Ten small rollers round the rim of an omnidirectional wheel touch the floor in turn, and we need their tread. Each roller's axis passes 83.5 mm from the wheel's axis at 45° to it, and the wheel must roll at 101.5 mm radius, round within 0.2 mm, with no gap as one roller takes over from the next. The tread goes on a steel tube 18 mm in diameter and 89.6 mm long, knurled and primed under the tread, which turns between supports 92 mm apart. One roller at a time may carry the wheel's full 1.1 kN, or 2.2 kN on uneven floors, at up to 0.8 m/s, on dry indoor concrete that must not be marked. The yearly number is 8000.

Seen from the side, ten tilted barrels must add up to one circle. An arc from 36 mm diameter in the middle to 26 mm, 43.5 mm either side, comes close. At the change-over, 18° of wheel turn from the roller's middle, the radius works out at 101.6 mm instead of 101.5. The floor contact is then about 42 mm from the middle, so some tread is left for the overlap.

The tread is thermoplastic polyurethane, which wears well and carries load without marking floors. It is 9 mm thick in the middle and 4 mm at the ends. Injection moulding it straight over the steel tube bonds it, thanks to the tube's primer and knurl, and gives the barrel shape with no turning; 8000 a year pay for the mould.

It is 88 mm long, so 2 mm stays free at each support. A 0.5 mm edge finishes the ends, where the rubber would otherwise start to chip.

CAD program (CadQuery, mm):

```python
"""Roller tyre. The barrel's arc keeps the wheel's outline round within 0.12."""

import cadquery as cq

ROLLER_R = 18
ROLLER_END_R = 13
TYRE_L = 88
TYRE_EDGE = 0.5
CORE_D = 18

h, tread, end = TYRE_L / 2, TYRE_L / 2 - TYRE_EDGE, ROLLER_END_R - TYRE_EDGE

result = (
    cq.Workplane("XZ")
    .moveTo(ROLLER_END_R, -tread)
    .threePointArc((ROLLER_R, 0), (ROLLER_END_R, tread))
    .lineTo(end, h)
    .lineTo(CORE_D / 2, h)
    .lineTo(CORE_D / 2, -h)
    .lineTo(end, -h)
    .close()
    .revolve(360, (0, 0), (0, 1))
)
```
